A finger of a robot hand rolls about a level axis, and its drive would carry it on one side only. This plate closes the frame on the far side: it holds a 5.02 pin on the axis, which takes up to 200 N in any direction across it, in a bearing on the drive whose middle is 1.55 from the plate's inner face. Seen along the axis, the plate hangs from a bridge 4 thick, 16.2 to 20.2 above the axis. The bridge's end reaches 0.5 past the plate's inner face and has M2 threads 10.5 either side. The drive's fixed pad lies in the plate's own plane, with a level edge 10.5 below the axis, 24.5 wide with 5 mm corners. The finger rolls 45 degrees each way, and at 50 the plate must rest against that edge as a stop. The plate may be 2 thick. Sixty a year.

I shape this plate by what it must miss and what it must hit. Round the pin it is a lobe of radius 10, which passes the fixed pad by 0.5. On each side a short straight heel is set at 50 degrees and 10.5 from the axis, so it lands flat on the pad's edge, 5 degrees past the working range.

From the heels it widens to 29 at the bridge. There a rebate 0.5 deep sits over the bridge's end, which sets the pin's height and takes an upward load; the two M2 screws clamp the plate against the rest.

The weakest place is the screw line, where 1.5 mm is left. A sideways 200 N brings 200 x 18.2 N mm over about 160 mm³, or 23 MPa. A load up or down bends the plate out of its plane, since the bearing's middle is 2.8 from the middle of that 1.5 mm: 200 x 2.8 N mm over about 9.2 mm³ is 61 MPa, and the direct pull adds 5. 6061-T6 yields at about 240 MPa, so 2 mm plate is enough. It is milled flat with the rebate up, in the same set-up as the pin's hole, so the two agree.

CAD program (CadQuery, mm):

```python
"""Roll cheek."""

from math import acos, atan2, cos, hypot, radians, sin
import cadquery as cq

M2, M25, M3, M4 = 2, 2.5, 3, 4
CLEAR = {M2: 2.2, M25: 2.7, M3: 3.4, M4: 4.5}
HOUSING = 0.5  # depth of the grooves and rebates that seat a plate on its neighbour
WIDTH = 24.5
REBATE_Z = 14.5
PAD_Z = 16.5
PLATE = PAD_Z - REBATE_Z  # the plate lies flush with the drive's pad
PAD_FROM = 10.5
PAD_R = 5
IDLER_D = 5
LOBE_R = 10
ROLL_STOP, ROLL_HEEL = 50, (4, WIDTH / 2 - PAD_R)  # the roll at which a heel lies on the pad's edge, and how far to the side of the axis the heel then begins and ends
BRIDGE_Z = 16.2
BRIDGE_T = 4
BRIDGE_SCREW_Y = 10.5


def tangent(point, way):
    """Where a line from point touches the lobe; way is 1 counter-clockwise from the point, -1 clockwise."""
    angle = atan2(point[1], point[0]) + way * acos(LOBE_R / hypot(*point))
    return LOBE_R * cos(angle), LOBE_R * sin(angle)


def lobed(points):
    """An outline that runs counter-clockwise through points and closes round the lobe."""
    start, end = tangent(points[0], -1), tangent(points[-1], 1)
    return (
        cq.Workplane("XY")
        .polyline([start, *points, end])
        .threePointArc((0, -LOBE_R), start)
        .close()
    )


def roll_outline():
    stop = radians(ROLL_STOP)
    heel = [(PAD_FROM * sin(stop) + along * cos(stop), along * sin(stop) - PAD_FROM * cos(stop)) for along in ROLL_HEEL]
    side = [*heel, (REBATE_Z, BRIDGE_Z), (REBATE_Z, BRIDGE_Z + BRIDGE_T)]
    return lobed(side + [(-x, y) for x, y in reversed(side)])


BRIDGE_HOLES = [(s * BRIDGE_SCREW_Y, BRIDGE_Z + BRIDGE_T / 2) for s in (1, -1)]

rebate = (
    cq.Workplane("XY")
    .center(0, BRIDGE_Z + BRIDGE_T / 2)
    .rect(2 * REBATE_Z, BRIDGE_T)
    .extrude(HOUSING)
)

plate = (
    roll_outline()
    .extrude(PLATE)
    .cut(rebate)
    .faces(">Z")
    .workplane(origin=(0, 0, PLATE))
    .pushPoints(BRIDGE_HOLES)
    .hole(CLEAR[M2])
    .faces(">Z")
    .workplane(origin=(0, 0, PLATE))
    .hole(IDLER_D)
)

result = plate
```
